Each rear landing leg of a small aircraft swings sideways on a bracket. One bracket sits on each side, screwed to the front of a 4 mm frame.

Datum: the leg's pivot, which lies fore and aft. Up is as the aircraft flies: it lands on its back, so the leg stands up from its pivot.
- The leg is 8 mm thick and 150 mm long. Its root is a fork with an 8.2 mm gap, 7 mm deep from the pivot, on a 5 mm pin.
- The bracket stops the leg at 27 and at 72 degrees outward from upright.
- The frame has M3 clearance holes at 27.5 mm inboard and 15 up, 15 inboard and 13 down, 13 inboard and 29 down.
- At the pivot's height the frame's rim lies about 11 mm inboard. Beside it the bracket passes out through a slot in the body's skin, from 7.3 mm below the pivot to 13.7 mm above it.
- Landing presses on the pivot with 880 N, inboard and down. A dragging tip pulls fore or aft with 100 N.
- Needed: 120 a year.

Everything happens in one plane except the drag, so I cut the bracket from 8 mm plate, which fills the fork's 8.2 mm gap. Plate as rolled may be more than 0.2 mm over its size and would then not enter, so any over 8.1 mm is skimmed to 8 mm before it is cut. With through holes and no handed features, the same piece turned over serves the other side.

Two jaws, 13 mm long from the pivot, stop the leg on its solid shank beyond the fork. The round between them has a radius of 6.4 mm and clears the fork's root by 0.6 mm.

The 880 N is mild: 880 / (5 × 8) = 22 MPa in the pivot's hole. The drag is worse. With the leg at 72 degrees its tip stands 143 mm outboard, and 100 N bends the section through the pivot, where 8.4 mm of height is left, to about 160 MPa, with twist on top. That is why I take 7075-T6. The foot spreads over three tapped M3 holes, of which the worst sees roughly 1.2 kN. The pivot is reamed after laser cutting.

The part in build123d (millimetres):

```python
"""Rear leg socket, drawn for the starboard side. x runs outboard from the aircraft's middle, y up and z aft:
the pivot stands at x 85, y 18, and the face at z = 8 lies on the frame."""

import math
from build123d import *

LEG_T = 8
LEG_SPLAY = 27
LEG_GIVE = 45
REAR_PIVOT = (427, 85, 18)
SOCKET_T, SOCKET_REACH, SOCKET_CHIN = 8, 13, 7
REAR_SOCKET = [(57.5, 33), (70, 5), (72, -11)], [(75.5, 11), (76.5, -15.5), (67.5, -15.5), (64, 9), (53, 30), (53, 37.5), (60, 37.5), (66, 31.4)]
LEG_PIN = 5
ROOT_SLOT = 7
CUT = Mode.SUBTRACT


def sin(degrees):
    return math.sin(math.radians(degrees))


def cos(degrees):
    return math.cos(math.radians(degrees))


def leg_way(angle, along, outboard=0):
    """A point on a leg that leans outboard by that angle, seen along its pivot."""
    return Vector(along * sin(angle) + outboard * cos(angle), along * cos(angle) - outboard * sin(angle))


def leg_socket(pivot, screws, foot):
    """The leg swings between its two jaws: an elastic strap from leg to leg holds it on the inner one, a landing throws it toward the outer.
    The foot follows the frame's rim, and takes the drag at the leg's tip: 100 N on a rear leg."""
    eye, centre = ROOT_SLOT - 0.6, Vector(pivot[1:])
    inner, outer = ([centre + leg_way(angle, along, side * LEG_T / 2) for along in (math.sqrt(eye ** 2 - LEG_T ** 2 / 4), SOCKET_REACH)]
                    for angle, side in ((LEG_SPLAY, -1), (LEG_SPLAY + LEG_GIVE, 1)))
    with BuildPart() as part:
        with BuildSketch():
            with BuildLine():
                Polyline(*outer, (outer[1].X, centre.Y - 3), centre + Vector(SOCKET_CHIN, -SOCKET_CHIN), *foot[:-1], (foot[-1][0], inner[1].Y), *inner[::-1])
                ThreePointArc(inner[0], centre + leg_way(LEG_SPLAY + LEG_GIVE / 2, eye), outer[0])
            make_face()
            with Locations(centre):
                Circle(LEG_PIN / 2, mode=CUT)
            with Locations(screws):
                Circle(3 / 2, mode=CUT)
        extrude(amount=SOCKET_T, dir=(0, 0, 1))
    return part.part


result = leg_socket(REAR_PIVOT, *REAR_SOCKET)
```
